Four of these per drone, 600 a year: the part that clamps an arm down onto a motor plate. Datum: motor axis, top face of the motor plate.

The arm is 5 mm thick, stands on the plate and runs along x; its top edge is at z = 7 in a notch 8 mm long, centred on the motor axis and flat for the middle 4.8 mm, between corner reliefs. Beside the notch the arm rises to as much as z = 10.3. Four M3 button-head screws, heads 5.7 mm across, come from above at (±5.66, ±5.66), pass through your part and the plate, and pull on the motor below. They are tightened to 0.6 N·m, about 1,000 N each.

The arm must be gripped before your part seats on the plate, and it must then seat, so that a heavy hand cannot go on bending it. Other parts locate the arm sideways. A flat 2 mm brace lies on top, held by one M3 x 5 screw on the motor axis. Expect vibration, crashes and damp grass.

Grip first, then seat: the part must be a spring with a stop. The slot over the arm is 6.95 mm deep against the arm's 7 mm, so the four lugs start 0.05 mm above the plate. The screws press the slot's roof on the arm, then spring the lugs down until they seat.

That asks for hard steel that stands damp. I choose stainless 420, investment cast, drilled and tapped soft, then hardened. The slot's roof and the lugs' soles are ground last, in one holding, because the gap depends on the depth between them. A vee through each flank leaves two legs to flex. At the widest gap I estimate up to 770 MPa in them against a yield of about 800, so this needs testing.

The slot is 5.3 mm wide as cast. The legs leave 0.25 mm round each screw head. The crown, at 10.5 mm, gives 3.5 mm of thread for the brace screw.

CAD program (CadQuery, mm):

```python
"""Motor bracket. z = 0 is the lugs' soles, which seat on the motor plate's top face.

ARM_UNDER, PAD_TOP, BRACKET_Z and CROWN_SEAT_Z count from the frame's underside, 20 below that face.
"""

from math import cos, radians
import cadquery as cq

PLATE_T = 2
ARM_T = 5  # the arm's nominal thickness, from which the slot's width is worked out
LEAD_IN = 0.4
M3 = 3
M3_HOLE = 3.2
ARM_UNDER = 18
CROWN_SEAT_Z = 27
MOTOR_PCD = 16  # the standard "16 x 16" motor mount: four M3 on a 16 circle
MOTOR_HOLE = MOTOR_PCD / 2 * cos(radians(45))
PAD_L = 24
PAD_TOP = ARM_UNDER + PLATE_T
LUG_GAP = 0.05  # before tightening: the bracket grips the arm first, then its lugs spring down and seat on the motor plate
BRACKET_Z = PAD_TOP + LUG_GAP
LUG_R, LUG_T = 3.1, 2
SADDLE_H, SADDLE_FOOT_R, SADDLE_TOP_R, SADDLE_EDGE_R = 10.5, 6.2, 3.9, 0.8
SADDLE_FOOT_L, SADDLE_TOP_L = 9.4, 6.6
VEE_W, VEE_H, VEE_FLARE = 3.6, 8.4, 0.9
HEAD_ROOM_R = 3.1  # as cast, round an ISO 7380 M3 head
SLOT_W, SLOT_H = ARM_T + 0.3, CROWN_SEAT_Z - BRACKET_Z  # the width is as cast; the motor plate's forks locate the motor


def both_sides(half):
    return half + [(-x, y) for x, y in reversed(half)]


def bracket_body():
    """Saddle and lugs before the arm's slot, the vee and the holes."""
    flanks = (
        cq.Workplane("XZ")
        .polyline(both_sides([(SADDLE_FOOT_L / 2, 0), (SADDLE_TOP_L / 2, SADDLE_H)]))
        .close()
        .extrude(SADDLE_FOOT_R + 1, both=True)
    )
    head_room = (
        cq.Workplane("XY", origin=(0, 0, LUG_T))
        .rarray(2 * MOTOR_HOLE, 2 * MOTOR_HOLE, 2, 2)
        .circle(HEAD_ROOM_R)
        .extrude(SADDLE_H)
    )
    # each lug runs into its leg at full width
    lugs = (
        cq.Sketch()
        .slot(MOTOR_PCD, 2 * LUG_R, angle=45)
        .slot(MOTOR_PCD, 2 * LUG_R, angle=-45)
        .rect(2 * MOTOR_HOLE, 2 * MOTOR_HOLE)
        .clean()
    )
    return (
        cq.Workplane(obj=cq.Solid.makeCone(SADDLE_FOOT_R, SADDLE_TOP_R, SADDLE_H))
        .faces(">Z")
        .edges()
        .fillet(SADDLE_EDGE_R)
        .intersect(flanks)
        .cut(head_room)
        .union(cq.Workplane("XY").placeSketch(lugs).extrude(LUG_T))
    )


def vee_section(flare):
    half = VEE_W / 2 + flare / 3
    return (
        cq.Sketch()
        .polygon([(-half, 0), (half, 0), (0, VEE_H + 3 * flare), (-half, 0)])
        .vertices(">Y")
        .fillet(0.4 + flare / 3)
    )


def bracket_undrilled():
    # The vee between the legs opens out from the arm's face toward the outside
    vee = (
        cq.Workplane("XZ")
        .placeSketch(
            vee_section(0).moved(cq.Location((0, 0, ARM_T / 2))),
            vee_section(VEE_FLARE).moved(cq.Location((0, 0, SADDLE_FOOT_R + 1))),
        )
        .loft()
    )
    cheek = SLOT_W / 2
    slot = (
        cq.Workplane("YZ")
        .polyline(both_sides([(cheek + LEAD_IN, 0), (cheek, LEAD_IN), (cheek, SLOT_H)]))
        .close()
        .extrude(PAD_L, both=True)
    )
    return bracket_body().cut(slot).cut(vee).cut(vee.mirror("XZ"))


saddle = bracket_undrilled()
motor_holes = (
    cq.Workplane("XY")
    .rarray(2 * MOTOR_HOLE, 2 * MOTOR_HOLE, 2, 2)
    .circle(M3_HOLE / 2)
    .extrude(LUG_T)
)
brace_hole = cq.Workplane("XY", origin=(0, 0, SLOT_H)).circle(M3 / 2).extrude(SADDLE_H)  # M3 for the brace
bracket = saddle.cut(motor_holes).cut(brace_hole)

result = bracket
```
